Fitters open this cover most often: behind it are the drive motor, pump and oil filler of our pallet truck. It should come straight back without anything else being removed. 300 a year, indoors, visible.

x from the fork heel, y from the centre line, z from the floor. The tower's sides end at x 305, y ±260. The wheel guard below ends at z 350, with its rear face at x 510 and slanted faces on x + |y| = 616; follow these. The tower covers above start at z 804. Side housings have lips up to z 380 from y ±232 outward, and fixed kerbs close the space in front of them. The bridge's rear edge is at x 508, with M5 threads at y ±60, z 795. M5 lugs lie behind the slanted faces at y ±205, z 363. The motor sweeps back to x 491. Motor and pump give off a few hundred watts.

To come straight back, the cover must be open in front and catch on nothing. I make it one wrap of 2 mm DC01 with four 45° bends: two sides, two slanted faces and the rear. It needs no welding, and the vents are cut in the flat.

It runs from z 351 to 803, which leaves 1 mm to the guard below and to the tower covers above. The lower corners would hit the housings' lips on the way out. They are cut away outside y ±229, up to z 383, and the kerbs fill the gaps.

Four M5 screws hold it, two high on the bridge and two low on the lugs. All face backward or slantwise, in easy reach.

Two groups of six slots, 140 × 6 mm, sit at z 450 and 690. Cool air can enter low and leave high through about 50 cm² each. The rear sheet's inside is at x 508, 17 mm clear of the motor.

CAD program (build123d, mm):

```python
"""Drive cover."""

import math
from build123d import *

SIDES = (1, -1)  # left, right
PLATE = 10
SKIN = 2
CLEAR = {3: 3.4, 4: 4.5, 5: 5.5, 6: 6.6, 8: 9, 10: 11, 12: 13}  # screw holes, ISO 273
COVER_R = 4


def plus(a, b):
    return tuple(p + q for p, q in zip(a, b))


def polar(r, angle):
    return r * math.cos(math.radians(angle)), r * math.sin(math.radians(angle))


FRAME_HALF = 372
DECK_TOP = 350
LIP_TOP = 380
HOUSING_END = 232
BACK_X, FACET = 510, 616  # the rear face, and x + y along the slanted faces
BRIDGE_Z = 790
BRIDGE_TOP = BRIDGE_Z + PLATE
TOWER_HALF = 260
CONSOLE_X = 305
COVER_NOTCH = (HOUSING_END - 3, LIP_TOP + 3)  # y and z: the drive cover comes straight back over the housings' lips
LUG_H = 26
BRIDGE_SCREW_Y = 60
FACET_SCREW_Y = 205
VENT_W, VENT_L, VENT_PITCH, VENT_N, VENT_Z = 6, 140, 14, 6, (450, 690, 900, 1380)
UP = (Align.CENTER, Align.CENTER, Align.MIN)


def outline(*points):
    """A polygon through these corners, in either sense."""
    area = sum(a[0] * b[1] - a[1] * b[0] for a, b in zip(points, points[1:] + points[:1]))
    with BuildSketch() as sketch:
        Polygon(*(points if area > 0 else points[::-1]), align=None)
    return sketch.sketch


def both(half):
    """Points on the left side, then their mirror images in reverse."""
    return [*half, *[(x, -y) for x, y in half[::-1]]]


def near(sketch, *points):
    return [min(sketch.vertices(), key=lambda v: math.dist((v.X, v.Y), p)) for p in points]


def bent(path, t, r):
    """The section of a bent sheet: one face runs along path, the metal lies to its left, r is the inside radius."""
    normals = [Vector(a[1] - b[1], b[0] - a[0]).normalized() for a, b in zip(path, path[1:])]
    mitres = [(m + n) / (1 + m.dot(n)) for m, n in zip([normals[0], *normals], [*normals, normals[-1]])]
    other = [plus(p, (t * m.X, t * m.Y)) for p, m in zip(path, mitres)]
    with BuildSketch() as sketch:
        add(outline(*path, *other[::-1]))
        for k in range(1, len(path) - 1):
            outer, inner = (path[k], other[k]) if normals[k - 1].cross(normals[k]).Z > 0 else (other[k], path[k])
            fillet(near(sketch, outer), r + t)
            fillet(near(sketch, inner), r)
    return sketch.sketch


def holes(d, *spots):
    """Circles of one diameter, to cut from a sketch."""
    with BuildSketch() as sketch:
        with Locations(*spots):
            Circle(d / 2)
    return sketch.sketch


def rods(d, length, way, *spots):
    """Round bars from each spot along way: the room that a drill leaves."""
    with BuildPart() as bars:
        with Locations(*[Plane(spot, z_dir=way).location for spot in spots]):
            Cylinder(d / 2, length, align=UP)
    return bars.part


CUT = Mode.SUBTRACT


def cover_half(front, back):
    """The left side, the slanted face and the start of the rear face of a yellow cover."""
    return [(front, TOWER_HALF), (FACET - TOWER_HALF, TOWER_HALF), (back, FACET - back)]


def rear_cover(path, back, low, high, screws, vents):
    with BuildPart() as cover:
        with BuildSketch(Plane.XY.offset(low)):
            add(bent(path[::-1], SKIN, COVER_R))
        extrude(amount=high - low)
        with BuildSketch(Plane.YZ.offset(back)):
            add(holes(CLEAR[5], *screws))
            with Locations(*vents):
                with GridLocations(1, VENT_PITCH, 1, VENT_N):
                    SlotOverall(VENT_L, VENT_W)
        extrude(amount=-SKIN, mode=CUT)
    return cover.part


BRIDGE_SCREWS = [(s * BRIDGE_SCREW_Y, BRIDGE_Z + PLATE / 2) for s in SIDES]
FACET_SCREWS = [((FACET - FACET_SCREW_Y, s * FACET_SCREW_Y, DECK_TOP + LUG_H / 2), (*polar(1, s * 45), 0)) for s in SIDES]  # spot, way out

y, top = COVER_NOTCH
inside, outside = (plus((FACET - y, y), polar(s * PLATE, 45)) for s in (-1, 1))  # square to the slanted face
with BuildPart() as cover:
    add(rear_cover(both(cover_half(CONSOLE_X + 1, BACK_X)), BACK_X, DECK_TOP + 1, BRIDGE_TOP + 3, BRIDGE_SCREWS,
                   [(0, z) for z in VENT_Z[:2]]))
    with BuildSketch(Plane.XY.offset(DECK_TOP)):
        add(outline(inside, outside, (outside[0], FRAME_HALF), (CONSOLE_X, FRAME_HALF), (CONSOLE_X, inside[1])))
        mirror(about=Plane.XZ)
    extrude(amount=top - DECK_TOP, mode=CUT)
    for spot, way in FACET_SCREWS:
        add(rods(CLEAR[5], 2 * SKIN, -Vector(way), Vector(spot) + Vector(way)), mode=CUT)

result = cover.part
```
